Each pole of a 630 A changeover switch has two of these fixed contacts, one facing forward and one back. Measure x from the shaft axis outward and y downward.
- A pair of spring-loaded blades, resting 5.2 mm apart with lips 7.2 mm apart, swings down onto it and stops at 45 degrees. Blade ends reach 48.5 mm from the axis.
- At off the blades' lower edge is at y = 11.7. Keep 8 mm of air after 4 mm of play.
- It lies in a moulded pocket 6.2 mm deep. The housing ends at y = 56 and can offer solid material beyond x = 47 and inside x = 16.5.
- An M12 cable lug bolts on at x = 34, y = 86.5.
- The cable pulls 580 N downward, or 300 N along x at the lug. In a fault 300 N acts there along the shaft, across the flat of the bar.
- 120,000 a year; one shape for both sides is wanted.

630 A and a flat pocket call for a plain bar: ETP copper, 6 mm thick, blanked and pierced in one stroke, coined for its bevels, then tinned. The 35 mm palm gives 210 mm2 (3.0 A/mm2) and the 30.5 mm neck 183 mm2 (3.4).

The contact edge lies at y = 24, 12.3 mm from the blades at off. Both faces are bevelled at 30 degrees, 1.7 mm deep, which leaves an edge 2.6 mm thick for the blades to climb. Because the bevels are alike, the same piece turned over serves the other side.

A key 6.5 mm high on the outer edge and two claws on the inner edge hold it in the moulding. The pull bears on the key and the upper claw, which stand out 4 mm. A 300 N side load acts 41 mm beyond them and puts about 350 N on key and claw, 35 mm apart. The 300 N along the shaft bends the bar where it leaves the housing, 30.5 mm above the lug's bolt: 9,150 N mm on a section modulus of 207 mm3 is 44 MPa, and half-hard copper bears 180. Corners are rounded for the die.

The part in build123d (millimetres):

```python
"""Lower terminal.

The origin is on the shaft axis, halfway through the bar's thickness. Y points up, so the brief's y is -Y here.
HEIGHT is that of the whole switch, with the shaft at its middle.
"""

from math import radians, tan
from build123d import *

HEIGHT = 208
AXIS = HEIGHT / 2
BAR_T, PALM_W = 6, 35
PALM_HOLE, PALM_HOLE_Y = 13, AXIS - 17.5  # takes an M12 bolt and cable lug
LOWER_X, LOWER_CHAMFER = 34, 9
CONTACT_Y, CONTACT_IN, CONTACT_OUT, CONTACT_R = 24, 21.5, 47, 6
KEY_X, KEY_Y, NOTCH_Y = 51, (42, 48.5), 58  # a key locks the lower terminal in the solid corner
CLAW_X, CLAW_Y, CLAW_W = 12.5, (35, 54), 6  # two claws embrace the middle block, and take the lug's torque with the key
BEVEL_DEEP, BEVEL_ANGLE = 1.7, 30


def rounded(corners):
    """The face inside corners (x, y, radius)."""
    with BuildSketch(mode=Mode.PRIVATE) as sketch:
        with BuildLine():
            FilletPolyline([c[:2] for c in corners], radius=[c[2] for c in corners], close=True)
        make_face()
    return sketch.sketch


def lower_outline():
    """The rear one; the front one is the same piece turned over."""
    inner, outer, (high, low) = LOWER_X - PALM_W / 2, LOWER_X + PALM_W / 2, CLAW_Y
    corners = [
        (CONTACT_OUT, CONTACT_Y, CONTACT_R), (CONTACT_IN, CONTACT_Y, 3),
        (CLAW_X, high - CLAW_W, 3), (CLAW_X, high, 1.5), (inner, high, 1.5), (inner, low, 1.5), (CLAW_X, low, 1.5), (CLAW_X, low + CLAW_W, 1.5), (inner, low + CLAW_W, 1.5),
        (inner, AXIS - LOWER_CHAMFER, 6), (inner + LOWER_CHAMFER, AXIS, 6), (outer - LOWER_CHAMFER, AXIS, 6), (outer, AXIS - LOWER_CHAMFER, 6),
        (outer, NOTCH_Y, 1.5), (CONTACT_OUT, NOTCH_Y, 1.5), (CONTACT_OUT, KEY_Y[1], 1.5), (KEY_X, KEY_Y[1], 1.5),
        (KEY_X, KEY_Y[0], 1.5), (CONTACT_OUT, KEY_Y[0], 1.5),
    ]
    return [(x, -y, r) for x, y, r in corners]


LOWER_EDGE = [(CONTACT_OUT, -CONTACT_Y), (CONTACT_IN, -CONTACT_Y)]
LOWER_HOLES = [((LOWER_X, -PALM_HOLE_Y), PALM_HOLE)]


def pierced(outline, holes, *openings):
    with BuildSketch(mode=Mode.PRIVATE) as blank:
        add(rounded(outline))
        for at, d in holes:
            with Locations(at):
                Circle(d / 2, mode=Mode.SUBTRACT)
        for opening in openings:
            add(rounded(opening), mode=Mode.SUBTRACT)
    return blank.sketch


outline = lower_outline()
holes = LOWER_HOLES
edge = LOWER_EDGE

run = BEVEL_DEEP / tan(radians(BEVEL_ANGLE))
with BuildPart() as bar:
    extrude(pierced(outline, holes), BAR_T / 2, dir=(0, 0, 1), both=True)
    for start, end in zip(edge, edge[1:]):
        along = Vector(end) - Vector(start)
        with BuildSketch(Plane(Vector(start) + along / 2, x_dir=(0, 0, -1), z_dir=along)):
            for face in (1, -1):
                Polygon((face * BAR_T / 2, 0), (face * BAR_T / 2, run), (face * (BAR_T / 2 - BEVEL_DEEP), 0), align=None)
        extrude(amount=along.length / 2 + CONTACT_R, both=True, mode=Mode.SUBTRACT)

result = bar.part
```
